Front and side walls of a benchtop vacuum oven's cabinet, 1,500 a year. From the door's centre on the front face, x right, y back, z up:

- Floor and roof, inside: x -417.3 to 291.3, y from 1.2, outer faces z ±258.
- Back cover at y 438.8: ST3.5 screws, x -407.5/281.5, z 0/±200.
- Left service cover 428 x 466: centre y 220, ST3.5 screws y 14/426, z 0/±225.
- Hot chamber rim, through the front: 459 x 396, corners R60.
- Hinges for a 14 kg door: M6 into nuts on floor and roof, x 244/274, z ±238.
- M8 latch pin: x -269.5, z 45.
- At x -355.5: 62 mm gauge, z 186; 72 x 72 controller, z 80; M16 valves, z -64/-141.
- Switches 21.7 x 28.2: x -377.5/-333.5, z 12.
- M8 light socket: right wall, y 72, z -247.

People touch it: below 60 °C.

The front and both sides are one sheet of 1.2 mm steel DC01, laser cut, bent and powder coated. The front corners are bends, so they have no seam to dress. Floor and roof are spot welded inside and close the shape.

- **Chamber opening, 462 x 401.** It leaves 1.5 mm of air at the sides and bottom of the cold rim, and 3.5 mm at the top. If the hot rim touched the panel, it would heat it by conduction. An even 1.5 mm gap would close at the top: the stainless chamber stands on the floor, and at 260 °C the 334 mm from its legs' welds to the rim's top grow by 17e-6 x 334 x 240 = 1.4 mm, and the legs by about 0.2 mm. So the opening's top edge lies 2 mm higher, at z 201.5, and about 1.9 mm of air stays above the hot rim.
- **Left opening, 396 x 434.** The service cover laps it by 16 mm all round, which leaves metal for the six screws.
- **Rear flanges, 18 mm wide.** They take six of the back cover's ten screws in 2.7 mm pilot holes. Without them there would be only a 1.2 mm edge to screw into.
- **Hinge holes, 6.6 mm.** The M6 screws pass through to the nuts behind, so no thread in thin sheet carries the door.
- **Controller cut-out, 68 x 68.** This is the standard opening for a 72 x 72 instrument.

CAD program (build123d, mm):

```python
"""Shell."""

from build123d import *

WIDTH, DEPTH, HEIGHT, DOOR_W = 711, 440, 516, 585
TOP, RIGHT = HEIGHT / 2, DOOR_W / 2
LEFT = RIGHT - WIDTH
COLUMN = (LEFT - RIGHT) / 2
SHEET = 1.2
FLANGE = 18
REAR = DEPTH - SHEET
PILOT = 2.7
EDGE = 11
BACK_SCREWS = [(x, z) for x in (LEFT + EDGE, RIGHT - EDGE) for z in (-200, 0, 200)] + [(x, z) for x in (-200, 70) for z in (EDGE - TOP, TOP - EDGE)]
COVER_W, COVER_H = 428, 466  # service cover on the left wall
COVER_SCREWS = [(u * (COVER_W / 2 - 8), v * (COVER_H / 2 - 8)) for u in (-1, 1) for v in (-1, 0, 1)]
CHAMBER_W = 419
CHAMBER_H = 356
CHAMBER_R = 40
SEAT = 20
RIM_RISE = 2  # room above the rim, which rises 1.6 on the chamber's legs at 260 C
HINGE_X = 259
HINGE_SCREWS = [(HINGE_X + x, z) for z in (-238, 238) for x in (-15, 15)]
SIDE_CABLE_Y = 72
SIDE_CABLE_Z = -247
SOCKET_D = 8
LATCH_X, LATCH_Z = -269.5, 21
HOOK_R = 24
GAUGE_Z, CONTROLLER_Z, SWITCH_Z, VACUUM_Z, VENT_Z = 186, 80, 12, -64, -141
SWITCH_X = (COLUMN - 22, COLUMN + 22)  # power and light


def front(y):
    """The plane at y, seen from the front."""
    return Plane.XZ.offset(-y)


def folded(plane, outside, t, start, end, bend=None):
    """Sheet bent square, lying to the left of a line of corners, from start to end off the plane."""
    outside = [Vector(corner) for corner in outside]
    inward = [Vector(0, 0, t).cross((b - a).normalized()) for a, b in zip(outside, outside[1:])]
    inside = [corner + a + b for corner, a, b in zip(outside, [Vector(), *inward], [*inward, Vector()])]
    with BuildPart() as sheet:
        with BuildSketch(plane.offset(start)) as section:
            Polygon(*outside, *inside[::-1], align=None)
            for a, b, *corners in zip(inward, inward[1:], inside[1:], outside[1:]):
                for corner, radius in zip(corners if a.cross(b).Z > 0 else corners[::-1], (bend or t, (bend or t) + t)):
                    fillet(section.vertices().filter_by(lambda v: Vector(v) == corner), radius)
        extrude(amount=end - start, dir=plane.z_dir)
    return sheet.part


def around_chamber(margin):
    return CHAMBER_W + 2 * margin, CHAMBER_H + 2 * margin, CHAMBER_R + margin


def holes(plane, points, d, reach=5):
    with BuildPart() as pins:
        with BuildSketch(plane), Locations(*points):
            Circle(d / 2)
        extrude(amount=reach, both=True)
    return pins.part


with BuildPart() as shell:
    add(folded(Plane.XY, [(LEFT + FLANGE, REAR), (LEFT, REAR), (LEFT, 0), (RIGHT, 0), (RIGHT, REAR), (RIGHT - FLANGE, REAR)], SHEET, -TOP, TOP))
    with BuildSketch(front(0)):
        width, height, corner = around_chamber(SEAT + 1.5)  # an air gap keeps the chamber's heat off the panel
        with Locations((0, RIM_RISE / 2)):
            RectangleRounded(width, height + RIM_RISE, corner)
        with Locations(*HINGE_SCREWS):
            Circle(3.3)
        with Locations((LATCH_X, LATCH_Z + HOOK_R)):
            Circle(4.5)
        with Locations((COLUMN, GAUGE_Z)):
            Circle(31.5)
        with Locations((COLUMN, CONTROLLER_Z)):
            Rectangle(68, 68)  # IEC 61554 cut-out for a 72 x 72 instrument
        with Locations(*[(x, SWITCH_Z) for x in SWITCH_X]):
            Rectangle(22, 28.5)
        with Locations((COLUMN, VACUUM_Z), (COLUMN, VENT_Z)):
            Circle(8.25)
    extrude(amount=-SHEET, mode=Mode.SUBTRACT)
    with BuildSketch(Plane.YZ.offset(LEFT)), Locations((DEPTH / 2, 0)):
        RectangleRounded(COVER_W - 32, COVER_H - 32, 10)
        with Locations(*COVER_SCREWS):
            Circle(PILOT / 2)
    extrude(amount=SHEET, mode=Mode.SUBTRACT)
    add(holes(front(REAR), BACK_SCREWS, PILOT), mode=Mode.SUBTRACT)
    add(holes(Plane.YZ.offset(RIGHT), [(SIDE_CABLE_Y, SIDE_CABLE_Z)], SOCKET_D + 0.3), mode=Mode.SUBTRACT)

result = shell.part
```
